- An open tray for toys and sand behind the saddle of a child's tricycle. It holds 5 litres or more and carries 50 N.
- Datum: the centre of the flat support that it rests on, 80 mm long and 350 mm wide.
- Fixings: two M6 threads in the support, 121 mm each side of the datum.
- Rear tyres: 170 mm in diameter, with inner faces 185.5 mm each side. Their tops are 43 mm above the datum and their axis 42 mm below it. Keep 12 mm clear of them for fingers.
- Frame tube: runs forward 3 mm below the datum plane and rises through it 137 mm ahead.
- Saddle post: 180 mm ahead at tray height. The saddle and its support are at least 156 mm up.
- Exposed to sun, rain and knocks.
- 20,000 a year.

Between the tyres there is 371 mm, less 12 mm for fingers on each side. A straight-sided box would lose that width all the way up. I lean the walls out by 14 degrees instead and carry the rim out to the tyres' inner faces, above them. The wall passes 13 mm from each tyre, and the rim's lower edge lies 16 mm above the tyre's top. That allows 372 x 308 mm over the rim and 68 mm of height, about 6 litres to the brim.

It is injection moulded in PP with a 2.5 mm wall, and the slope also frees it from the tool. The rim turns out and down by 9 mm, which stiffens the open edge and hides the cut of the wall. Seven hollow beads along the floor stiffen it without thick spots, and stand only 1.5 mm proud inside. The floor meets the walls over a 17 mm radius, so sand sweeps out. Two 6.6 mm holes outside the beads take the screws.

CAD program (CadQuery, mm):

```python
"""Tray."""

import math

import cadquery as cq

M6_CLEAR = 6.6
WALL = 2.5
TRAY_W, TRAY_L, TRAY_H, TRAY_CORNER, TRAY_SLOPE = 372, 308, 68, 45, 14
RIM_W, RIM_H, FLOOR_R = 9, 9, 17
TRAY_RIBS, TRAY_PITCH, TRAY_RIB_L, TRAY_RIB_R, TRAY_RIB_Y = 7, 35, 194, 4, 6
TRAY_SCREWS = 121


def tray_level(height, inset):
    level = (
        cq.Sketch()
        .rect(TRAY_W - 2 * inset, TRAY_L - 2 * inset)
        .vertices()
        .fillet(TRAY_CORNER - inset)
    )
    return cq.Workplane("XY", origin=(0, 0, height)).placeSketch(level)


def beads(r):
    end = TRAY_RIB_L / 2
    k = r * math.sqrt(0.5)
    bead = (
        cq.Workplane("XY")
        .moveTo(0, -end - r)
        .threePointArc((k, -end - k), (r, -end))
        .lineTo(r, end)
        .threePointArc((k, end + k), (0, end + r))
        .close()
        .revolve(180, (0, 0, 0), (0, -1, 0))
        .val()
    )
    return (
        cq.Workplane("XY", origin=(0, TRAY_RIB_Y, 0))
        .rarray(TRAY_PITCH, 1, TRAY_RIBS, 1)
        .eachpoint(lambda loc: bead.moved(loc), True)
        .combine()
    )


lip = TRAY_H - RIM_H
part = (
    tray_level(TRAY_H, RIM_W - WALL)
    .extrude(-TRAY_H, taper=TRAY_SLOPE)
    .faces("<Z")
    .edges()
    .fillet(FLOOR_R + WALL)
)

# turned out and down
rim = tray_level(lip, 0).extrude(RIM_H, taper=2).faces(">Z").edges().fillet(3.5)
groove = (
    tray_level(lip, WALL)
    .extrude(RIM_H - WALL, taper=2)
    .faces(">Z")
    .edges()
    .fillet(1)
)
room = (
    tray_level(TRAY_H, RIM_W)
    .extrude(WALL - TRAY_H, taper=TRAY_SLOPE)
    .faces("<Z")
    .edges()
    .fillet(FLOOR_R)
)
part = part.union(rim.cut(groove)).cut(room)
part = part.newObject(part.faces(">Z").val().innerWires()).edges().fillet(2)

# beads, hollow beneath
part = part.union(beads(TRAY_RIB_R)).cut(beads(TRAY_RIB_R - WALL))

result = part.rarray(2 * TRAY_SCREWS, 1, 2, 1).hole(M6_CLEAR)
```
